A desk figure holds a phone between two hands. In each palm slides a sprung jaw that presses on the phone's edge; this is the piece to design. Datum: the middle of the edge of a 7.5 mm thick phone; x along the edge, z into the hand, in mm.

The palm's pocket is 25 × 16.4 with 5.2 corners, and its floor is at z = 11. Two springs, 4.5 across and 16 apart on x, stand in the floor from z = 12 and need their other ends at z = 3, where together they push with 4.9 N. A shoulder screw on the centre has a 4 shank and a 7 head, from z = 5 to 2. It must stop the jaw 2 outward; the floor stops it 1 inward.

The jaw must centre phone edges from 7 to 13 thick, through rubber strips 1 thick, and carry half of a 240 g phone. Indoor use; 100 a year.

Edges from 7 to 13 mm thick must all end up on the same centre line, so the face is a 90° V: a thicker edge simply sits further out. Rubber strips line its flanks. At friction 0.6 one jaw carries 4.9 × 1.41 × 0.6 = 4.1 N, against 1.2 N for half the phone.

I print it in PA12 powder, tumbled and left unpainted because it slides. The block is 24 × 16 mm and reaches from 3.5 mm in front of the phone's edge to 10 mm behind it, which leaves the 1 mm of inward travel.

An 8 mm counterbore hides the screw's head. Its floor lies at z = 7, so it meets the head after 2 mm of outward travel. The hole for the shank is 5.4 mm wide, loose enough for the jaw to settle on the phone. Two blind holes, 5 mm wide and 7 mm deep, hold the springs.

The part in build123d (millimetres):

```python
"""Grip jaw."""

import math
from build123d import *

UP = (Align.CENTER, Align.CENTER, Align.MIN)
SIDES = (1, -1)  # either way from the centre along x
GAP = 0.2  # a side, round what lies in a printed seat
LEAD_IN = 0.5
JAW_L = 24
JAW_W = 16
JAW_R = 5
JAW_LIP = 3.5
JAW_BACK = 10
JAW_IN, JAW_OUT, JAW_ROCK = 1, 2, 0.5  # its travel each way from as drawn, and the play at its ends, by which it lies flat on the phone's edge
JAW_HOLE = 8  # the hole in the jaw, in which the head of its screw lies
JAW_SCREW = dict(d=4, long=6, head=7, high=3, thread=7)  # shoulder screw 4 x 6, M3
JAW_SPRING = dict(wire=0.35, outer=4.5, active_coils=7, free_length=17, fitted_length=9)  # two in each jaw: 3.7 N at first touch, 4.9 as drawn, 5.5 at the stop
JAW_SPRING_PITCH, JAW_SPRING_HOLE, JAW_SPRING_SUNK = 16, 5, 1
VEE_DEEP, VEE_FLOOR = 2.4, 1.2  # a rubber-lined V of 90 degrees centres any edge from 7 to 13 thick, and keeps it from pitching
PAD_T = 1
POCKET_DEEP = JAW_BACK + JAW_IN
SPRING_TOP = POCKET_DEEP + JAW_SPRING_SUNK - JAW_SPRING["fitted_length"]
JAW_SPRINGS = [(side * JAW_SPRING_PITCH / 2, 0) for side in SIDES]


def outline(points):
    face = Face(Wire.make_polygon(points))
    return face if face.normal_at().Z > 0 else -face


seat = VEE_DEEP + PAD_T * math.sqrt(2)  # where the flanks would meet under the rubber
with BuildPart() as jaw:
    with BuildSketch(Plane.XY.offset(-JAW_LIP)):
        RectangleRounded(JAW_L, JAW_W, JAW_R)
    extrude(amount=JAW_LIP + JAW_BACK)
    chamfer(jaw.edges().group_by(Axis.Z)[-1], LEAD_IN)
    with BuildSketch(Plane.YZ):
        add(outline([(-JAW_W, seat - JAW_W), (VEE_FLOOR - seat, VEE_FLOOR), (seat - VEE_FLOOR, VEE_FLOOR), (JAW_W, seat - JAW_W)]))
    extrude(amount=JAW_L, both=True, mode=Mode.SUBTRACT)
    with Locations(Pos(0, 0, -JAW_LIP) * Rot(180, 0, 0)):
        CounterBoreHole(JAW_SCREW["d"] / 2 + JAW_ROCK + GAP, JAW_HOLE / 2, JAW_LIP + POCKET_DEEP - JAW_SCREW["long"] + JAW_OUT)
    with Locations(*[(*at, SPRING_TOP) for at in JAW_SPRINGS]):
        Cylinder(JAW_SPRING_HOLE / 2, JAW_BACK, align=UP, mode=Mode.SUBTRACT)

result = jaw.part
```
